Under a toy robot lie two AAA cells, 10.5 mm thick and 44.5 mm long, side by side and crosswise. Design the door that closes their bay, flush with the underside; 50,000 a year.

Measure from the point on the underside below the middle of the pair. The recess is 21.6 mm front to back and 48.4 mm across. The cells' lowest lines are 1.95 mm up, 5.25 mm ahead of and behind the middle. A ribbon 0.1 mm thick, for lifting the cells out, passes under the rear one. Behind the rear edge are two ledges inside the base, their tops 1.8 mm up, in windows 5.6 mm wide at 14 mm to each side. An M2 threaded insert sits 13.2 mm ahead of the middle, and the recess has a round bay of 2.8 mm radius there. The screw is waisted to 1.5 mm, and a nylon washer on it, 4 mm across and 0.5 mm thick, keeps it in the door, so that no loose screw reaches a child.

It must open only with a screwdriver, and the countersunk screw must not stand out. Fingernails will pry at the corners. A child's parent should find it easy to put back.

One screw is quickest for a parent, so the rear edge hooks in and only the front is screwed. Two tongues, 5 mm wide, reach 1.2 mm over the ledges. The rear edge is bevelled by 12°, so the door can swing in on them. A rounded tab at the front carries the countersunk M2 hole. An ISO 7046 head is up to 1.2 mm high. A countersink 4 mm wide would give a 2 mm shank only (4 - 2) / 2 = 1.0 mm of depth and let the head stand out by 0.2 mm, so it is 4.4 mm wide: (4.4 - 2) / 2 = 1.2 mm, and the highest head lies flush. The tab's radius of 2.6 mm leaves a rim of 2.6 - 2.2 = 0.4 mm round it at the underside, which thickens inward at 45°.

The cells leave 1.95 mm and the ribbon takes 0.1 mm of it, so the plate is 1.8 mm thick. That is soft over 48 mm, but there is free space beside and between the round cells. A keel 2.5 mm high and 1.3 mm wide stands between them with about 0.2 mm of clearance, and a rib 1.6 mm high runs along the front edge.

The corners are still the weak place: by estimate, 5 N lifts one by 0.7 mm, less than the plate's thickness, so it stays in the recess. This is to be tested.

The door is injection moulded in ABS, with 0.2 mm of play all round.

The model, in CadQuery:

```python
"""Battery door. Two tongues hook in at the rear edge and one screw holds the middle of the front.
The front faces -x and z points up into the robot; the brief's datum lies at x = 11.6, y = 0, z = 3."""

import math
import cadquery as cq

DRAFT = 0.5
SIDES = (1, -1)
FLOOR_Z = 3
BAY_X = 11.6
CELL_PITCH = 10.5
BAY_R = 5.4
BAY_HALF = 23
BAY_END = 24.05
BAY_W = CELL_PITCH + 2 * BAY_R
DOOR_T, DOOR_PLAY, DOOR_SWING, DOOR_SCREW, DOOR_TAB_R = 1.8, 0.2, 12, (-1.6, 0), 2.6
KEEL_W, KEEL_H, DOOR_RIB_W, DOOR_RIB_H = 1.3, 2.5, 1.2, 1.6
TONGUE_Y, TONGUE_W, TONGUE_L, TONGUE_PLAY = 14, 5, 1.2, 0.15


def tan(angle):
    return math.tan(math.radians(angle))


def slab(x0, x1, y0, y1, root, tip, draft=DRAFT):
    """A rib or pocket along z, at size at its root and drafted toward its tip."""
    lean = abs(tip - root) * tan(draft)
    return (
        cq.Workplane("XY", origin=((x0 + x1) / 2, (y0 + y1) / 2, root))
        .rect(x1 - x0, y1 - y0)
        .workplane(offset=tip - root)
        .rect(x1 - x0 - 2 * lean, y1 - y0 - 2 * lean)
        .loft(ruled=True)
    )


half, inner = BAY_W / 2 + 0.15 - DOOR_PLAY, FLOOR_Z + DOOR_T
edge = BAY_X + half
front = BAY_X - half

# The plate, with the tab for its screw in the middle of the front edge
door = (
    cq.Workplane("XY", origin=(BAY_X, 0, FLOOR_Z))
    .box(2 * half, 2 * (BAY_END + 0.15 - DOOR_PLAY), DOOR_T, centered=(True, True, False))
    .edges("|Z")
    .chamfer(0.6)
)
tab = (
    cq.Workplane("XY", origin=(DOOR_SCREW[0] + 3, DOOR_SCREW[1], FLOOR_Z))
    .slot2D(6 + 2 * DOOR_TAB_R, 2 * DOOR_TAB_R)
    .extrude(DOOR_T)
)
door = door.union(tab)
door = (
    door.edges("|Z")
    .edges(
        cq.selectors.BoxSelector(
            (front - 0.5, -DOOR_TAB_R - 1, FLOOR_Z), (front + 0.5, DOOR_TAB_R + 1, inner)
        )
    )
    .fillet(1 + DOOR_PLAY)
)

# The rear edge is bevelled, so that the door can swing on its tongues.
bevel_z = inner - 0.3
low, high = FLOOR_Z - 1, inner + 1
bevel = (
    cq.Workplane("XZ")
    .polyline(
        [
            (edge + (low - bevel_z) * tan(DOOR_SWING), low),
            (edge + 2, low),
            (edge + 2, high),
            (edge + (high - bevel_z) * tan(DOOR_SWING), high),
        ]
    )
    .close()
    .extrude(BAY_END + 1, both=True)
)
door = door.cut(bevel)

tip = edge + DOOR_PLAY + TONGUE_L
underside = [
    (edge - 1.6, inner),
    (edge, inner),
    (edge, inner + TONGUE_PLAY),
    (tip - 0.4, inner + TONGUE_PLAY),
    (tip, inner + 0.4),
]
for s in SIDES:
    tongue = (
        cq.Workplane("XZ")
        .workplane(offset=s * TONGUE_Y)
        .polyline(underside + [(tip, inner + 1.3), (edge - 1, inner + 1.3)])
        .close()
        .extrude(TONGUE_W / 2, both=True)
    )
    door = door.union(tongue)

# A keel between the cells and a rib along the front edge stiffen the plate
door = door.union(
    slab(BAY_X - KEEL_W / 2, BAY_X + KEEL_W / 2, 1 - BAY_HALF, BAY_HALF - 1, inner, inner + KEEL_H)
)
door = door.union(
    slab(front + 0.1, front + 0.1 + DOOR_RIB_W, 1 - BAY_HALF, BAY_HALF - 1, inner, inner + DOOR_RIB_H)
)

# Countersink for an ISO 7046 M2 screw, 4.4 wide, so that a head 1.2 high lies flush
door = door.faces("<Z").workplane(origin=(*DOOR_SCREW, FLOOR_Z)).cskHole(2.2, 4.4, 90)

result = door
```
